The base fixes a six-axis arm to a plinth 210 × 330 mm and houses its first drive; measured from where the vertical axis meets the plinth, it takes four M10 bolts on a 150 mm square, a reducer whose 107 mm flange rests 158 mm up (84 mm pilot below, eight M5 on a 98 mm circle, driven from below), and a plate 103.5 mm up and 102.3 mm behind the axis, on four M4 at 24 × 93 mm, from which a motor 80 mm square and 97 mm long hangs. A 10 mm stop pin slides 17 mm each way at 68 mm radius, 43° to one side of the rear, users add M8 stop bolts at that radius, a connector plate 170 × 159 mm closes the rear, and a lamp cover sits in front on four M4 at 99 × 40 mm, centred 131 mm up. The plinth sees 300 N m of tilt and 178 N m of twist; 1,500 are needed yearly, and our mills have three axes.

A hollow box with a thick foot, at 1,500 a year, suits gravity die casting in A356, with a sand core for the room inside. Walls are 7.5 mm, the roof 10 mm and the foot 16 mm. Tilt over the diagonal pulls one bolt with only 300 / 0.212 = 1.4 kN, so stiffness matters more than strength.

The motor's end hangs 6.5 mm above the plinth. The 12 mm floor is therefore open there, and a thin plate in a 4.5 mm recess closes it. The same opening lets a key reach the reducer's screws, which pass up through a 9 mm ledge.

The rear bolts would lie under the motor box, so a scoop on each side gives them room. The pin's slot runs through the roof, and M8 holes at the same radius take extra stop bolts. Machined edges at front and side align the base. The top, the mounting face, the front, the rear and both sides need one set-up each, the last four on an angle plate.

The model, in build123d:

```python
"""Base."""

import functools
import math
from dataclasses import dataclass
from build123d import *

UP, DOWN, NEAR, FAR, FRONT, REAR = (0, 0, 1), (0, 0, -1), (0, -1, 0), (0, 1, 0), (-1, 0, 0), (1, 0, 0)
STOCK, DRAFT, LEAD = 1.5, math.tan(math.radians(1.1)), 0.5  # machining stock, draft and lead-in chamfer
PITCH = {2.5: 0.45, 3: 0.5, 4: 0.7, 5: 0.8, 6: 1, 8: 1.25}
CLEARANCE = {2.5: 2.9, 3: 3.4, 4: 4.5, 5: 5.5, 6: 6.6, 10: 11}


def polar(r, angle, centre=(0, 0)):
    return centre[0] + r * math.cos(math.radians(angle)), centre[1] + r * math.sin(math.radians(angle))


def ring_of(d, angles, centre=(0, 0)):
    return [polar(d / 2, a, centre) for a in angles]


def evenly(count, start=None):
    return [(180 / count if start is None else start) + 360 * k / count for k in range(count)]


def grid(du, dv, centre=(0, 0)):
    return [(centre[0] + a * du / 2, centre[1] + b * dv / 2) for a in (-1, 1) for b in (-1, 1)]


def on_x(x, points):
    return [Vector(x, y, z) for y, z in points]


def on_y(y, points):
    return [Vector(x, y, z) for x, z in points]


def on_z(z, points):
    return [Vector(x, y, z) for x, y in points]


def side(y):
    """The plane of a side profile (x, z) at y."""
    return Plane.XZ.offset(-y)


def outline(circles, grow=0.0):
    """Lines and arcs laid anticlockwise round circles (x, y, r), as a belt runs; r is negative for a hollow."""
    turns = []
    for (x1, y1, r1), (x2, y2, r2) in zip(circles, circles[1:] + circles[:1]):
        turns.append(math.degrees(math.atan2(y2 - y1, x2 - x1) - math.acos((r1 - r2) / math.hypot(x2 - x1, y2 - y1))))
    edges = []
    for k, (x, y, r) in enumerate(circles):
        come, go = turns[k - 1], turns[k]
        sweep = (go - come) % 360 if r > 0 else -((come - go) % 360)
        x2, y2, r2 = circles[(k + 1) % len(circles)]
        edges.append(Edge.make_three_point_arc(*(polar(r + grow, come + f * sweep, (x, y)) for f in (0, 0.5, 1))))
        edges.append(Edge.make_line(polar(r + grow, go, (x, y)), polar(r2 + grow, go, (x2, y2))))
    return Wire(edges)


def box_of(u0, u1, v0, v1, r):
    """The corner circles of a rounded rectangle."""
    return [(u0 + r, v0 + r, r), (u1 - r, v0 + r, r), (u1 - r, v1 - r, r), (u0 + r, v1 - r, r)]


def around(centre, du, dv, r):
    return box_of(centre[0] - du / 2, centre[0] + du / 2, centre[1] - dv / 2, centre[1] + dv / 2, r)


def mirrored(lower):
    """A lower half, left to right, completed by its image in the x axis."""
    return lower + [(x, -y, r) for x, y, r in lower[::-1] if y]


def stack(circles, levels, plane=Plane.XY):
    """The outline carried through levels (height, grow): a prism, with draft where it grows."""
    return Solid.make_loft([plane.offset(h) * outline(circles, grow) for h, grow in levels], ruled=True)


def across(circles, y0, y1, grow=0.0):
    """A side profile from y0 to y1."""
    return stack(circles, [(-y1, grow), (-y0, grow)], Plane.XZ)


def drafted(circles, half):
    """A side profile, half to each side, with draft from the parting at y = 0."""
    return stack(circles, [(-half, 0), (0, half * DRAFT), (half, 0)], Plane.XZ)


def rod(start, way, d, length, end_d=None):
    plane = Plane(origin=start, z_dir=way)
    return Solid.make_cone(d / 2, end_d / 2, length, plane) if end_d else Solid.make_cylinder(d / 2, length, plane)


def block(x0, x1, y0, y1, z0, z1):
    return Solid.make_box(x1 - x0, y1 - y0, z1 - z0, Plane((x0, y0, z0)))


@dataclass
class Cut:
    """One line of a machining drawing: features of a kind, open toward way, at points on their mouth."""
    kind: str
    name: str
    way: tuple
    at: list
    d: float = 0
    depth: float = 0
    area: Face = None
    through: bool = False
    lead: float = 0


def faced(name, way, area):
    """The casting's stock comes off the flat area."""
    return Cut("face", name, way, [area.center()], area=area, depth=2 * STOCK)


def pocketed(name, way, area, depth):
    """A pocket that rises by depth from its floor, the area."""
    return Cut("pocket", name, way, [area.center()], area=area, depth=depth)


def bored(name, way, at, d, depth, fit=False, through=False, lead=0):
    return Cut("seat" if fit else "bore", name, way, at, d, depth, through=through, lead=lead or LEAD * fit)


def drilled(name, way, at, d, depth, through=True):
    return Cut("drill", name, way, at, d, depth, through=through)


def sunk(name, way, at, d, depth):
    return Cut("counterbore", name, way, at, d, depth)


def reamed(name, way, at, d, depth, through=False):
    return Cut("ream", name, way, at, d, depth, through=through)


def tapped(name, way, at, d, depth, through=False):
    return Cut("tap", name, way, at, d, depth, through=through)


def cutters(cut):
    way = Vector(cut.way)
    if cut.area:
        return [Solid.extrude(cut.area, way * cut.depth)]
    over = (2.5 * PITCH[cut.d] if cut.kind == "tap" else 0.3) * cut.through
    r, tip = cut.d / 2, -cut.depth - over
    half = [(r + cut.lead, 0.01), (r + cut.lead, 0), (r, -cut.lead)] if cut.lead else [(r, 0.01)]
    half += [(r, tip)]
    if cut.kind == "tap" and not cut.through:
        half += [(r - PITCH[cut.d] / 2, tip), (r - PITCH[cut.d] / 2, tip - 2 * PITCH[cut.d])]
    if cut.kind == "ream" and not cut.through:
        half += [(r - 0.1, tip), (r - 0.1, tip - 0.6)]
    tool = Solid.revolve(Face(Wire.make_polygon([(0, 0, 0.01), *((u, 0, v) for u, v in half), (0, 0, half[-1][1])])), 360, Axis.Z)
    return [Plane(origin=p, z_dir=way) * tool for p in cut.at]


def machine(cuts):
    """Takes the features of a machining drawing out of the part in hand."""
    for way in dict.fromkeys(cut.way for cut in cuts):
        for holes in (False, True):
            tools = [t for cut in cuts if cut.way == way and holes == (cut.kind in ("drill", "ream", "tap")) for t in cutters(cut)]
            if tools:
                add(tools, mode=Mode.SUBTRACT)


def area(plane, circles, grow=0.0):
    return plane * Face(outline(circles, grow))


@dataclass(frozen=True)
class Motor:
    """AC servo motor; the lengths of its body count back from its mounting face, and those of its shaft forward."""
    square: float
    corner: float
    pilot: float
    circle: float
    screw: float
    shaft: float
    shoulder: float
    shaft_length: float
    end_screw: float
    stator: float
    brake: float
    length: float
    encoder: float


@dataclass(frozen=True)
class Reducer:
    """Strain-wave unit with a crossed-roller output; depths count back from its output face."""
    body: float
    flange: float
    back: float
    depths: tuple  # front of the flange, rear of the flange, rear of the case, shoulder and end of the input shaft
    circle: float
    screw: float
    angles: tuple
    output: float
    out_circle: float
    out_screw: float
    out_count: int
    spigot: float
    shaft: float
    bore: float = 0
    flat: float = 0
    flats: tuple = ()
    tapped: bool = False
    nose: float = 0  # length of a bearing nose round the input shaft
    bearing: float = 13  # depth of the output bearing
    roller: float = 5  # a roller's diagonal


FLAT_MOTOR = Motor(80, 10, 70, 90, 5, 14, 3, 22.5, 4, 52, 78, 97, 50)  # 400 W, short
REDUCER = {
    1: Reducer(86, 107, 84, (2, 16, 46, 47.5, 67.5), 98, 5, tuple(evenly(8)), 80, 60, 5, 8, 42, 38, bore=29, tapped=True, bearing=14, roller=8),
    2: Reducer(86, 104, 70, (34, 43, 46, 49, 69), 95, 4, tuple(a + b for a in (35, 215) for b in range(30, 151, 24)), 74, 48, 6, 8, 20, 14, flat=46, flats=(35, 215)),
    3: Reducer(72, 92, 60, (29, 37, 41, 42.5, 54), 82, 4, (20, 53, 86, 119, 152, 186, 250, 284, 318), 62, 44, 5, 8, 20, 14, flat=43, flats=(218, 350)),
    4: Reducer(63, 79, 60, (14, 22, 38, 39.5, 53), 71, 4, (45, 75, 105, 135, 225, 255, 285, 315), 54, 42, 4, 8, 28, 26, bore=20, tapped=True),
    5: Reducer(63, 79, 60, (19, 25, 27, 27.5, 35.5), 71, 3, tuple(range(-140, 141, 40)), 54, 38, 4, 6, 16, 8, flat=34.5, flats=(180,), bearing=10),
    6: Reducer(60, 80, 52, (4, 14, 29, 45.5, 59), 70, 3, (30, 60, 90, 120, 150, 210, 240, 270, 300, 330), 56, 48, 3, 8, 16, 8, flat=38.5, flats=(0, 180), nose=15, bearing=11, roller=3.5),
}
J1_PLATE_SCREWS = (93, 24)
BASE_R, BASE_REAR_HALF, BASE_REAR, BASE_TOP, BASE_WALL = 81, 87, 157, 164, 7.5
BASE_PLAN = mirrored([(0, 0, BASE_R), (99, -BASE_R - 8, -8), (112, 8 - BASE_REAR_HALF, 8), (200, 8 - BASE_REAR_HALF, 8)])
FOOT_HALF, FOOT_T, FOOT_REAR, FOOT_BOLTS = 90, 16, 111, grid(150, 150)  # four M10 on a 150 square
DATUM_X, DATUM_Y, DATUM_HALF, RELIEF_X = -93.5, 93.5, 47, 90  # reference edges at the front and on the far side
PAD_X, PAD_Z, PAD_SIZE, PAD_PITCH, PAD_Y = 15.5, 143.5, (88, 18), 75, 85
BASE_FLOOR, BASE_ROOF, BASE_BACK, BOTTOM_RECESS = 12, 154, 147, 4.5
BOTTOM_OPENING = mirrored([(0, 0, 58), (131, -28, 10)])
BOTTOM_SCREWS = [(-64, 0), *((x, s * y) for x, y in ((0, 64), (72, 54.5), (130, 44.5)) for s in (-1, 1))]
LID_SCREWS = [(x, y) for x in (64, 143) for y in (-69, 69)]
PANEL_SCREWS = [(y, z) for y in (-74, 74) for z in (20, 84, 146)]
LAMP_HALF, LAMP_BOTTOM, LAMP_RECESS, LAMP_SEAT_X, LAMP_SCREWS = 63, 99, 3, -54, grid(99, 40, (0, 131))
J1_FACE, J1_MOTOR = 174, Vector(102.3, 0, 103.5)  # the motor stands where a 365 belt is taut
J1_SEAT, J1_WALL, LEDGE_T, EARTH_SCREW = J1_FACE - REDUCER[1].depths[1], 9, 9, (102, -61)
BASE_LUG_Z, BASE_CLIP, BASE_BOND = 54, (-6, -40), (6, -40)  # a lug on the near wall takes the harness clip and the bonding wire from below
DOG_ANGLE, STOP_R, STOP_TRAVEL, STOP_PIN_D, STOP_PLAY = 137, 68, 17, 10, 0.4
STOP_SLOT = Pos(*polar(STOP_R, DOG_ANGLE - 180)) * Rot(0, 0, DOG_ANGLE - 90)
STOP_BOLT_ANGLES = (150, 210)
STOP_BOLTS = ring_of(2 * STOP_R, (*STOP_BOLT_ANGLES, 2 * DOG_ANGLE - STOP_BOLT_ANGLES[1]))  # the third, under the shoulder, stops the opposite turn


def bolt_recess(sign, grow=0.0):
    """The scoop over a rear foot bolt."""
    mouth, floor = box_of(43, 114, FOOT_T, 113, 17), box_of(61, 92, FOOT_T + 0.6, 84, 9)
    mouth[:2], floor[:2] = box_of(43, 114, FOOT_T, 113, 3)[:2], box_of(61, 92, FOOT_T + 0.6, 84, 3)[:2]
    return Solid.make_loft([side(sign * (FOOT_HALF + 1)) * outline(mouth, grow), side(sign * (62 - grow)) * outline(floor, grow)], ruled=True)


@functools.cache
def base_skin():
    crown = FOOT_HALF * DRAFT
    with BuildPart() as skin:
        add(stack(BASE_PLAN, [(-5, 0), (BASE_TOP + 5, 0)]))
        with BuildPart() as foot:
            add(stack(box_of(-FOOT_HALF, FOOT_REAR, -FOOT_HALF, FOOT_HALF, 8), [(-5, 0), (FOOT_T + 5, 0)]))
            add(stack(box_of(DATUM_X - 1, -60, -DATUM_HALF - 2, DATUM_HALF + 2, 3), [(-5, 0), (FOOT_T + 5, 0)]))
            add(drafted(box_of(-FOOT_HALF + 0.2, 150, -20, FOOT_T - 0.5, 1), FOOT_HALF + 1) + drafted(box_of(DATUM_X + 0.1, -60, -20, FOOT_T - 2, 1), DATUM_HALF), mode=Mode.INTERSECT)
        add(foot.part)
        add(stack(box_of(-DATUM_HALF, DATUM_HALF, -5, FOOT_T - 2, 2), [(2 - FOOT_HALF, 0.2), (-DATUM_Y - STOCK, 0)], Plane.XZ))
        pad = [(PAD_X + s * (PAD_SIZE[0] - PAD_SIZE[1]) / 2, PAD_Z, PAD_SIZE[1] / 2) for s in (-1, 1)]
        for sign in (-1, 1):
            add(stack(pad, [(sign * 70, 0.6), (sign * (PAD_Y + STOCK), 0)], Plane.XZ))
            add(bolt_recess(sign), mode=Mode.SUBTRACT)
        add(drafted(box_of(-120, BASE_REAR + 1, -1, BASE_TOP + 1, 0.4), FOOT_HALF + 6), mode=Mode.INTERSECT)
    return skin.part


@functools.cache
def base_core():
    with BuildPart() as core:
        room = stack(BASE_PLAN, [(BASE_FLOOR, -BASE_WALL), (BASE_ROOF, -BASE_WALL)]) & block(-100, BASE_BACK, -100, 100, 0, 200)
        add(room)
        for sign in (-1, 1):
            add(bolt_recess(sign, 6.5), mode=Mode.SUBTRACT)
            add(across(around((J1_MOTOR.X, J1_MOTOR.Z - (LEDGE_T - STOCK) / 2), 46, LEDGE_T + STOCK, 2), *sorted((sign * (FLAT_MOTOR.square / 2 + 1.5), sign * 90))), mode=Mode.SUBTRACT)
            add([rod(p, (0, -sign, 0), 17, 22) for p in on_y(sign * PAD_Y, [(PAD_X + s * PAD_PITCH / 2, PAD_Z) for s in (-1, 1)])], mode=Mode.SUBTRACT)
        add([rod(p, FRONT, 19, 40) for p in on_x(LAMP_SEAT_X + 13, LAMP_SCREWS)], mode=Mode.SUBTRACT)
        add(rod((0, 0, J1_SEAT - J1_WALL - STOCK), UP, REDUCER[1].flange + 7, 10), mode=Mode.SUBTRACT)
        add([rod(p, UP, 16, 10) for p in on_z(BASE_TOP - 18, STOP_BOLTS)], mode=Mode.SUBTRACT)
        add(stack(box_of(BASE_CLIP[0] - 6, BASE_BOND[0] + 6, -90, BASE_CLIP[1] + 6, 5), [(BASE_LUG_Z - STOCK, 0), (BASE_LUG_Z + 7, 0)]), mode=Mode.SUBTRACT)
        add(stack(BOTTOM_OPENING, [(-15, 0), (BASE_FLOOR + 2, 0)]))
        add(rod((0, 0, J1_SEAT - J1_WALL - 4), UP, REDUCER[1].back - 2 * STOCK, 35))
        add(rod((0, 0, J1_SEAT + STOCK), UP, REDUCER[1].flange + 1 - 2 * STOCK, 22))
        add(stack(box_of(75, 144, -62, 62, 8), [(BASE_ROOF - 2, 0), (BASE_TOP + 15, 0)]))
        add(rod((*EARTH_SCREW, BASE_ROOF - 2), UP, 18, 27))
        add(stack(box_of(-66, 66, 20, 153, 8), [(BASE_BACK - 2, 0), (BASE_REAR + 15, 0)], Plane.YZ))
        add(stack(box_of(-39, 39, 107, 139, 6), [(-95, 0), (-55, 0)], Plane.YZ))
        lamp = stack(box_of(-LAMP_HALF, LAMP_HALF, LAMP_BOTTOM, BASE_TOP + 12, 3), [(-95, 0), (-40, 0)], Plane.YZ)
        add(lamp - rod((0, 0, 0), UP, 2 * (BASE_R - LAMP_RECESS), 200))
    return core.part


def base_cuts():
    unit = REDUCER[1]
    cuts = [
        faced("mounting face", DOWN, area(Plane.XY, box_of(-100, 165, -95, 98, 1))),
        pocketed("relief behind the foot", DOWN, area(Plane.XY.offset(1.5), box_of(RELIEF_X, 172, -105, 105, 11)), 2),
        pocketed("bottom plate recess", DOWN, area(Plane.XY.offset(BOTTOM_RECESS), BOTTOM_OPENING, 12), BOTTOM_RECESS + 1),
        pocketed("pry slot", DOWN, area(Plane.XY.offset(5), around((28, -FOOT_HALF - 2), 16, 22, 6)), 6),
        pocketed("side datum edge", DOWN, area(Plane.XY.offset(FOOT_T), around((0, DATUM_Y + 12.5), 2 * DATUM_HALF + 30, 25, 11)), FOOT_T + 3),
        drilled("foot bolts", DOWN, on_z(0, FOOT_BOLTS), CLEARANCE[10], FOOT_T + 0.5),
        tapped("bottom plate screws", DOWN, on_z(BOTTOM_RECESS, BOTTOM_SCREWS), 4, BASE_FLOOR - BOTTOM_RECESS, through=True),
        sunk("reducer screw seats", DOWN, on_z(J1_SEAT - J1_WALL - STOCK, ring_of(unit.circle, unit.angles)), 11, STOCK),
        pocketed("clip lug", DOWN, area(Plane.XY.offset(BASE_LUG_Z), box_of(BASE_CLIP[0] - 14, BASE_BOND[0] + 14, BASE_CLIP[1] - 8, BASE_CLIP[1] + 14, 5.5)), 2 * STOCK),
        tapped("clip and bonding screws", DOWN, on_z(BASE_LUG_Z, [BASE_CLIP, BASE_BOND]), 4, 7, through=True),
        faced("top", UP, area(Plane.XY.offset(BASE_TOP), box_of(-90, 165, -92, 92, 1))),
        bored("reducer seat", UP, [Vector(0, 0, BASE_TOP)], unit.flange + 1, BASE_TOP - J1_SEAT),
        bored("reducer pilot", UP, [Vector(0, 0, J1_SEAT)], unit.back, J1_WALL + STOCK, fit=True, through=True),
        pocketed("motor seat", UP, area(Plane.XY.offset(J1_MOTOR.Z), around((J1_MOTOR.X + 4, 0), 60, J1_PLATE_SCREWS[0] + 17, 9.5)), 2 * STOCK),
        pocketed("stop slot", UP, area(Plane(Pos(0, 0, BASE_ROOF - 0.5) * STOP_SLOT), [(s * STOP_TRAVEL, 0, (STOP_PIN_D + STOP_PLAY) / 2) for s in (-1, 1)]), BASE_TOP - BASE_ROOF + 1),
        tapped("stop bolts", UP, on_z(BASE_TOP, STOP_BOLTS), 8, 12),
        drilled("reducer screws", UP, on_z(J1_SEAT, ring_of(unit.circle, unit.angles)), CLEARANCE[unit.screw], J1_WALL + STOCK),
        tapped("motor plate screws", UP, on_z(J1_MOTOR.Z, grid(*J1_PLATE_SCREWS[::-1], (J1_MOTOR.X, 0))), 4, LEDGE_T, through=True),
        sunk("earth seat", UP, on_z(J1_MOTOR.Z + 2 * STOCK, [EARTH_SCREW]), 10, 2 * STOCK),
        tapped("earth screw", UP, on_z(J1_MOTOR.Z, [EARTH_SCREW]), 4, LEDGE_T, through=True),
        tapped("lid screws", UP, on_z(BASE_TOP, LID_SCREWS), 4, BASE_TOP - BASE_ROOF, through=True),
        *(pocketed("rear face, one half", way, area(Plane.XY.offset(BASE_TOP / 2 - way[2]), box_of(BASE_REAR, BASE_REAR + 25, -102, 102, 11)), BASE_TOP / 2 + 5) for way in (DOWN, UP)),
        tapped("panel screws", REAR, on_x(BASE_REAR, PANEL_SCREWS), 4, BASE_REAR - BASE_BACK, through=True),
        faced("datum edge", FRONT, area(Plane.YZ.offset(DATUM_X), box_of(-55, 55, -5, 20, 1))),
        sunk("lamp cover seats", FRONT, on_x(LAMP_SEAT_X - 16, LAMP_SCREWS), 14, 16),
        tapped("lamp cover screws", FRONT, on_x(LAMP_SEAT_X, LAMP_SCREWS), 4, 9),
    ]
    for way in (NEAR, FAR):
        y = way[1] * PAD_Y
        cuts += [
            pocketed("side pad", UP, area(Plane.XY.offset(PAD_Z - PAD_SIZE[1] / 2 - 2), around((PAD_X, y + way[1] * 12.5), PAD_SIZE[0] + 30, 25, 11)), PAD_SIZE[1] + 4),
            tapped("pad screws", way, on_y(y, [(PAD_X + s * PAD_PITCH / 2, PAD_Z) for s in (-1, 1)]), 8, 15),
            reamed("pad pin", way, on_y(y, [(PAD_X, PAD_Z)]), 6, 6),
        ]
    return cuts


with BuildPart() as base:
    add(base_skin())
    add(base_core(), mode=Mode.SUBTRACT)
    machine(base_cuts())

result = base.part
```
